Cable bundles leave the floor of a control cabinet, run down outside a machine's side panel and turn inward through an opening in it. They need a guard against knocks and hands. The opening is 496 mm wide and 397.5 mm high, open at the top edge of the panel. The cabinet's floor lies 1 mm above this edge and stands out 238 mm. The bundles, up to 24 mm thick, stand out about 70 mm from the panel and must not be squeezed when the panel is put on after them. The guard is to become one piece with the steel panel. Twenty are needed a year for clean rooms.

The cabinet's floor already closes the top and the panel closes the back, so the guard needs a front, two sides and a bottom. One sheet of steel DC01, 1.5 mm thick, gives all four with three bends. It is welded to the panel and painted with it.

The hood is 520 mm wide and 409.5 mm high, so it overlaps the opening by 12 mm at both sides and below; that rim carries the weld. Its top ends level with the panel, 1 mm under the cabinet.

It is 110 mm deep. Inside the sheet that leaves about 38 mm beyond the bundles, enough for the panel to be offered up over cables that don't lie perfectly. The open top and back let it pass over them without unplugging anything.

The part in FreeCAD (millimetres):

```python
"""Cable hood."""

import math

import FreeCAD as App
import Part
from FreeCAD import Vector

X, Y, Z = Vector(1, 0, 0), Vector(0, 1, 0), Vector(0, 0, 1)

SHEET = 1.5
CABLE_HOOD = Vector(110, 1790 - 1270, 1172 - SHEET - 1 - 760)  # over the bundles that leave the control cabinet


def flange(corner, inward, along, depth, t=SHEET):
    """A flange bent back from the hood's front sheet, at an inside radius of one thickness."""
    def at(u, v):
        return corner + inward * u - X * v

    outer, inner = 2 * t * (1 - math.sqrt(0.5)), t * (2 - math.sqrt(0.5))
    section = Part.Wire([
        Part.Arc(at(2 * t, 0), at(outer, outer), at(0, 2 * t)).toShape(),
        *Part.makePolygon([at(0, 2 * t), at(0, depth), at(t, depth), at(t, 2 * t)]).Edges,
        Part.Arc(at(t, 2 * t), at(inner, inner), at(2 * t, t)).toShape(),
        Part.makeLine(at(2 * t, t), at(2 * t, 0)),
    ])
    return Part.Face(section).extrude(along)


def make_cable_hood():
    width, length, height = CABLE_HOOD
    bend = 2 * SHEET
    web_length, web_height = length - 2 * bend, height - bend
    web = Part.makeBox(SHEET, web_length, web_height, Vector(width - SHEET, bend, bend))
    flanges = [
        flange(Vector(width, 0, bend), Y, Z * web_height, width),
        flange(Vector(width, length, bend), -Y, Z * web_height, width),
        flange(Vector(width, bend, 0), Z, Y * web_length, width),
    ]
    return web.multiFuse(flanges).removeSplitter()


result = make_cable_hood()
Part.show(result)
```
